- Sets the tilt of a wafer grinder's work spindle. Three of them carry the spindle's flange, on a Ø172 mm circle.
- Datum: the top of the hexagonal collar, 17 mm across flats, on which each one stands. A Ø8 pin rises 8 mm from the collar.
- The flange is stainless steel, 16 mm thick, its underside 2 mm above the datum. Its hole can suit the adjuster, but the flange's nearest edge is 12.7 mm from the axis.
- Range: flange 1 mm up or down, always fully held.
- One degree of the key may move the flange by 1.5 µm at most, without backlash.
- The key comes from above, through a Ø8 hole.
- Load: springs press the flange down with 1,000 N at each adjuster, and grinding adds up to about 300 N.
- Oil mist, no slurry.
- Three per machine, 75 a year.

One degree of key for 1.5 µm calls for a pitch of no more than 0.54 mm. The thread is M16 × 0.5, which gives 0.5 / 360 = 1.4 µm. The standard 2 mm pitch would give 5.6 µm. The springs keep the thread loaded one way, so it has no backlash.

At Ø16 the thread leaves 4.7 mm of flange at the nearest edge. The length is 22 mm: 16 in the flange, 2 below it and 4 above, which covers the range with the thread fully engaged.

A Ø8.2 bore, 12 mm deep, drops over the pin and clears its tip by 4 mm, so the load goes through the end face. That ring, Ø15 outside and Ø8.2 inside, has 124 mm², and 1,300 N makes 10.5 MPa on it.

Above the bore is a hexagon for a 6 mm key, which measures 6.9 mm over its corners and passes the Ø8 hole.

42CrMo4 is strong and, unlike another stainless steel, is unlikely to seize in the stainless flange. The part is turned and threaded on the bar, broached and blackened.

The model, in build123d:

```python
"""Tilt adjuster."""

from math import cos, radians, sin
from build123d import *

EDGE = 0.5
TILT_D = 16
TILT_L = 22
TILT_KEY = 6
PIN_D = 8
PIN_L = 8
PX = (1, 0, 0)
PY = (0, 1, 0)
PZ = (0, 0, 1)
CUT = Mode.SUBTRACT


def mid(pair):
    return (pair[0] + pair[1]) / 2


def long(pair):
    return pair[1] - pair[0]


def both(half):
    return -half, half


def polar(r, angle, z=0):
    return r * cos(radians(angle)), r * sin(radians(angle)), z


def circle_of(d, count, z, start=0):
    return [polar(d / 2, start + 360 * k / count, z) for k in range(count)]


def facing(way, at):
    """A place whose z points along way; on an upright face its y points up."""
    across = Vector(PZ).cross(Vector(way))
    return Plane(origin=at, x_dir=across if across.length > 1e-6 else PX, z_dir=way).location


DATUM = Location()


def limits(size):
    return both(size / 2) if isinstance(size, (int, float)) else sorted(size)


def rod(d, z, at=(0, 0, 0), way=PZ, mode=Mode.ADD):
    """A cylinder between the limits z, measured from at along way."""
    with Locations(facing(way, at) * Pos(0, 0, mid(z))):
        Cylinder(d / 2, abs(long(z)), mode=mode)


def bore(d, z, at=(0, 0, 0), way=PZ):
    rod(d, z, at, way, CUT)


def outline(plane, corners):
    """A sketch through corners (u, v) or (u, v, radius)."""
    if sum(a[0] * b[1] - b[0] * a[1] for a, b in zip(corners, [*corners[1:], corners[0]])) < 0:
        corners = corners[::-1]
    with BuildSketch(plane) as sketch:
        Polygon(*(corner[:2] for corner in corners), align=None)
        for u, v, radius in (corner for corner in corners if len(corner) == 3):
            fillet(sketch.vertices().sort_by_distance((u, v, 0))[0], radius)
    return sketch.sketch


def hexagon(across):
    return [corner[:2] for corner in circle_of(across / cos(radians(30)), 6, 0)]


def prism(axis, corners, size, mode=Mode.ADD, datum=DATUM):
    """An outline in (y, z), (x, z) or (x, y), extruded along "X", "Y" or "Z"."""
    plane, way = {"X": (Plane.YZ, PX), "Y": (Plane.XZ, PY), "Z": (Plane.XY, PZ)}[axis]
    start, end = limits(size)
    plane = Plane(datum * Pos(Vector(way) * start) * plane.location)
    extrude(outline(plane, corners), end - start, dir=(datum * Pos(way)).position - datum.position, mode=mode)


def lathe(profile, datum=DATUM, mode=Mode.ADD):
    """A profile of (diameter, z), revolved about z."""
    sketch = outline(Plane(datum * Plane.XZ.location), [(d / 2, *rest) for d, *rest in profile])
    revolve(sketch, Axis(datum.position, Plane(datum).z_dir), mode=mode)


def chamfered(profile, size=EDGE):
    """A profile of (diameter, z) with its square outside corners broken, where both faces have room for it."""
    points = [Vector(d / 2, z) for d, z, *_ in profile]
    sense = sum(a.cross(b).Z for a, b in zip(points, [*points[1:], points[0]]))
    corners = []
    for k, point in enumerate(points):
        legs = (points[k - 1] - point, points[(k + 1) % len(points)] - point)
        outside = abs(legs[0].dot(legs[1])) < 1e-6 and legs[1].cross(legs[0]).Z * sense > 0
        if size and outside and point.X and len(profile[k]) == 2 and min(leg.length for leg in legs) > 2.5 * size:
            corners += [(2 * end.X, end.Y) for end in (point + leg.normalized() * size for leg in legs)]
        else:
            corners.append(profile[k])
    return corners


def steps(inside, start, *lands, edge=0):
    """A turned piece with a through bore (0: none): from z = start, each land (diameter, z) runs to its z."""
    profile, z = [(inside, start)], start
    for d, end in lands:
        profile += [(d, z), (d, end)]
        z = end
    lathe(chamfered([*profile, (inside, z)], edge))


def ring(outside, inside, z, edge=0):
    steps(inside, z[0], (outside, z[1]), edge=edge)


# With the chuck in place, a hexagon key reaches it from above through the table and the neck plate.
# The disc springs keep its thread loaded, so it has no backlash and stays set
with BuildPart() as part:
    ring(TILT_D, 0, (0, TILT_L), EDGE)
    bore(PIN_D + 0.2, (0, PIN_L + 4))
    prism("Z", hexagon(TILT_KEY + 0.1), (0, TILT_L), CUT)

result = part.part
```
